- Guards the porous element of an exhaust silencer against knocks and lets the air out all round.
- Datum: the floor of the socket in the silencer's base. The socket is 41.3 mm wide at the floor, 41.5 at its mouth and 3 deep.
- Element: 38 outside, from 0 to 66.7.
- Cap: its inside face is at 66.7 and its skirt reaches back to 61.5. It is 41.4 wide inside, with a corner radius of 1.6.
- Up to 145 mm² of open passage feeds the element, and the sleeve must not throttle it.
- A spacer on the axis carries the centre screw's force. The sleeve sees only knocks and handling.
- It is lifted off by hand whenever the element is cleaned.
- Indoors, dust and some splashes, 5 to 50 °C.
- 20,000 a year.

Nothing but knocks loads this part, so thin sheet will do. I punch the slots in flat 0.6 mm DC01 steel, roll it to 41 mm outside and weld the seam. Punching leaves sharp burrs on the slots and the cut edges, and these would cut the fingers that lift the sleeve off. So I have the flat blank deburred on both faces before it is rolled, with every edge broken by about 0.1 mm. That is too small to draw, so a note in the program asks for it. Zinc plating protects it from splashes.

There are 30 slots of 17.5 x 4.2, in six rows of five. Each has about 70 mm², together 2,090, or fourteen times the passage that feeds the element. The inside is 39.8 across, which leaves 0.9 round the element, so air that comes out behind a web can still reach a slot.

The webs are 7.9 wide between slots in a row and 5.3 between rows. The seam runs along one of the wider webs and so crosses no slot.

The first slot starts at 6.9, clear of the 3 mm socket, and the last ends at 58.6, short of the cap's skirt at 61.5. The sleeve is 66 long. Its far edge just meets the cap's rounded corner, which keeps it from rattling.

The part in build123d (millimetres):

```python
"""Silencer sleeve. Slotted sheet, rolled; its wall is drawn hoop by hoop.

Deburr the flat blank on both faces before rolling: break all edges, slots too, by about 0.1.
"""

from math import sin
from build123d import *
from build123d.topology import SkipClean

SLEEVE_D, SLEEVE_T, SLEEVE_L = 41, 0.6, 66
SLOT_ROWS, SLOT_COLUMNS, SLOT_PITCH, SLOT_FIRST, SLOT_SIZE = 6, 5, 9.5, 9, (17.5, 4.2)
CUT = Mode.SUBTRACT

mean, rows = SLEEVE_D - SLEEVE_T, [SLOT_FIRST + k * SLOT_PITCH for k in range(SLOT_ROWS)]
hoops = [0, *[z + s * SLOT_PITCH / 2 for z in rows for s in (0, 1)], SLEEVE_L]
with SkipClean(), BuildPart() as p:
    with BuildSketch(Plane.XZ):
        add(Face(Wire.make_polygon([((mean + s * SLEEVE_T) / 2, z) for s in (1, -1) for z in hoops[::s]])), clean=False)
    revolve(clean=False)
    with BuildSketch(*[Plane.YZ.rotated((0, 0, (k + 0.5) * 360 / SLOT_COLUMNS)) for k in range(SLOT_COLUMNS)]):
        with Locations([(0, z) for z in rows]):
            SlotOverall(mean * sin(SLOT_SIZE[0] / mean), SLOT_SIZE[1])
    extrude(amount=SLEEVE_D, clean=False, mode=CUT)

result = p.part
```
